This side wall carries one end of a drone arm's folding hinge. We need 1,800 a year, for outdoor use.

Datum: pivot axis, x outward, y up; depth runs inward from the outer face.
- Plates lie at y = -6 and y = 38; the upper one ends at x = -5.5. 2.9 mm thread-forming screws enter from both at x = -33 and -15.5, depth 3.3.
- 4 mm pivot screw. A 12 mm bush flange turns against the wall at depth 4.6, and springs press the wall on it with 500 N.
- The raised arm's horn has its back at x = -5, depth 5.3 to 9.7, up to y = 38.5; its tip reaches y = 42.5. It pushes toward -x with 260 N at y = 29.
- A 4 mm stop pin at (-7.5, 19.6) ends at depth 2.8 and carries 360 N.
- A 3 mm latch axle at (-21.5, 33). A 3 mm catch pin at (1, 41) swings up 10 degrees about it. Both pins reach depth 0.8.

At 1,800 a year, with this many bosses and holes, I mould it in glass-filled nylon: a 2.6 mm skin with ribs on one side and 0.6 degrees of draft.

The horn's push decides the main rib. It stands 9.5 mm high and 3.2 thick, with its front at x = -5, so it meets nearly the whole horn. 260 N about 4.8 mm above the skin, on a section 17.7 x 3.2 mm, gives some 41 MPa. Ribs running back to the screw boss prop it. Its foot also backs the stop pin, which sits in a blind hole, so the skin keeps the pin in.

A round pad 4.5 mm high meets the bush flange with 0.1 mm of play until the springs close it. The four screw bosses are 6.6 mm high with cored 2.3 mm pilots. An ear rises outside the upper plate's edge to y = 50, with a slot that lets the catch pin swing 10 degrees and stops it at both ends.

CAD program (CadQuery, mm):

```python
"""Right cheek: the left one mirrored, so its outer face is on z = 0 and depth runs toward -z."""

import math
import cadquery as cq

DRAFT = 0.6  # on outer walls, ribs, pilots and catch slot; the other holes and the recess are straight
LEAD_IN = 0.3
RUN = 0.05
TOP_Z = 400
TOP_T = 2
STACK = 44
LOWER_Z = TOP_Z - TOP_T - STACK  # upper face of the lower plate
PIVOT_Z = 360
CHEEK_LOW, CHEEK_HIGH = LOWER_Z - PIVOT_Z, TOP_Z - TOP_T - PIVOT_Z
CHEEK_BACK = -38
CHEEK_FRONT = 4.5
CHEEK_SKIN = 2.6
CHEEK_PAD = 4.5
CHEEK_SCREWS_X, CHEEK_BOSS, CHEEK_BOSS_L, CHEEK_PILOT, CHEEK_RIB = (-33, -15.5), 6.6, 10, 2.3, 2
CHEEK_WINDOW_AT, CHEEK_WINDOW = (-14.5, 13), (10, 6)
CHEEK_RECESS, CHEEK_RECESS_DEPTH = [(2, 34), (-34, 8), (2, 8)], 1
EAR = (-4.5, 6.5, 33, 50)  # x and y limits
STOP_RIB_T, STOP_RIB_H, STOP_RIB_LOW = 3.2, 9.5, 20.3
STOP_PIN_D = 4
STOP_PIN_R = 21
STOP_PIN_ANGLE = 111
STOP_PAD_D = 9
STOP_PAD_H = 5
PIVOT_HOLE = 4.1
PAD_LEAD_IN = 0.5
HORN_T = 5
LATCH_PIVOT, CATCH, LATCH_TRAVEL = (-21.5, 33), (1, 41), 10
LATCH_PIN_D = 3
CATCH_ARM = math.dist(LATCH_PIVOT, CATCH)
CATCH_ANGLE = math.degrees(math.atan2(CATCH[1] - LATCH_PIVOT[1], CATCH[0] - LATCH_PIVOT[0]))


def polar(r, angle, centre=(0, 0)):
    return centre[0] + r * math.cos(math.radians(angle)), centre[1] + r * math.sin(math.radians(angle))


def bearing_of(a, b):
    return math.degrees(math.atan2(b[1] - a[1], b[0] - a[0]))


def taper(length, angle=DRAFT):
    return length * math.tan(math.radians(angle))


STOP_PIN = polar(STOP_PIN_R, STOP_PIN_ANGLE)


def outline(points, radius):
    return cq.Sketch().polygon([*points, points[0]]).vertices().fillet(radius)


def block(x0, x1, y0, y1, height):
    """A drafted block standing on z = 0."""
    return cq.Workplane("XY").moveTo((x0 + x1) / 2, (y0 + y1) / 2).rect(x1 - x0, y1 - y0).extrude(height, taper=DRAFT)


def turned(profile):
    """A solid of revolution about z from (radius, z) corners."""
    return cq.Workplane("XZ").polyline(profile).close().revolve(360, (0, 0, 0), (0, 1, 0))


def cheek_pilots(y, way):
    """The cored holes for thread-forming screws, in the edge that faces way along y."""
    plane = cq.Plane(origin=(0, y, CHEEK_BOSS / 2), xDir=(1, 0, 0), normal=(0, -way, 0))
    return (
        cq.Workplane(plane)
        .pushPoints([(x, 0) for x in CHEEK_SCREWS_X])
        .circle(CHEEK_PILOT / 2 + taper(CHEEK_BOSS_L))
        .extrude(CHEEK_BOSS_L, taper=DRAFT)
    )


def make_left_cheek():
    """Outer face on z = 0, ribs above it. The stop rib bears the arm's thrust on its front, and backs the stop pin with its foot."""
    back, low, high, rib, boss = CHEEK_BACK, CHEEK_LOW, CHEEK_HIGH, CHEEK_RIB, CHEEK_BOSS
    inner_x, outer_x = CHEEK_SCREWS_X
    pad = -low - 0.05
    lifted = polar(CATCH_ARM, CATCH_ANGLE + LATCH_TRAVEL, LATCH_PIVOT)

    body = block(back, 0, low, high, CHEEK_SKIN)
    body = body.union(block(CHEEK_FRONT - 6.5, CHEEK_FRONT, 0, high, CHEEK_PAD - 0.5))
    body = body.union(turned([(0, 0), (pad, 0), (pad - taper(CHEEK_PAD), CHEEK_PAD - PAD_LEAD_IN), (pad - PAD_LEAD_IN, CHEEK_PAD), (0, CHEEK_PAD)]))
    body = body.union(cq.Workplane("XY").moveTo(*STOP_PIN).circle(STOP_PAD_D / 2).extrude(STOP_PAD_H, taper=DRAFT))
    ear = outline([(EAR[0], EAR[2]), (EAR[1], EAR[2]), (EAR[1], EAR[3]), (EAR[0], EAR[3])], 3)
    body = body.union(cq.Workplane("XY").placeSketch(ear).extrude(CHEEK_PAD - 0.2, taper=DRAFT))
    body = body.union(block(-HORN_T - STOP_RIB_T, -HORN_T, STOP_RIB_LOW, high, STOP_RIB_H))
    for limits in (
        (back, back + rib, low, high),
        (back, outer_x + boss / 2, low, low + rib),
        (back, -HORN_T - 1, high - rib, high),
        (back, inner_x + boss / 2, low, low + CHEEK_BOSS_L),
        (outer_x - boss / 2, outer_x + boss / 2, low, low + CHEEK_BOSS_L),
        (back, inner_x + boss / 2, high - CHEEK_BOSS_L, high),
        (outer_x - boss / 2, outer_x + boss / 2, high - CHEEK_BOSS_L, high),
        (outer_x + 2, -HORN_T - 1, high - CHEEK_BOSS_L, high - CHEEK_BOSS_L + rib),
    ):
        body = body.union(block(*limits, boss))
    body = body.union(block(LATCH_PIVOT[0] - 3.5, outer_x - 2, LATCH_PIVOT[1] - 3.5, high - 1, CHEEK_PAD))

    # The recess in the outer face, and the lead-in for the pivot screw
    r = PIVOT_HOLE / 2
    body = body.cut(cq.Workplane("XY").placeSketch(outline(CHEEK_RECESS, 1)).extrude(CHEEK_RECESS_DEPTH))
    body = body.cut(turned([(0, 0), (r + LEAD_IN, 0), (r, LEAD_IN), (0, LEAD_IN)]))

    body = body.cut(cq.Workplane("XY", origin=(*STOP_PIN, CHEEK_SKIN)).circle((STOP_PIN_D + RUN) / 2).extrude(STOP_RIB_H))
    body = body.cut(cq.Workplane("XY").moveTo(*CHEEK_WINDOW_AT).slot2D(*CHEEK_WINDOW).extrude(STOP_RIB_H))
    body = body.cut(cq.Workplane("XY").circle(r).extrude(STOP_RIB_H))
    body = body.cut(cq.Workplane("XY").moveTo(*LATCH_PIVOT).circle((LATCH_PIN_D + 0.2) / 2).extrude(STOP_RIB_H))
    body = body.cut(
        cq.Workplane("XY")
        .moveTo((CATCH[0] + lifted[0]) / 2, (CATCH[1] + lifted[1]) / 2)
        .slot2D(math.dist(CATCH, lifted) + LATCH_PIN_D + 0.05, LATCH_PIN_D + 0.3, bearing_of(CATCH, lifted))
        .extrude(CHEEK_PAD, taper=-DRAFT)
    )
    return body.cut(cheek_pilots(high, 1)).cut(cheek_pilots(low, -1))


result = make_left_cheek().mirror("XY")
```
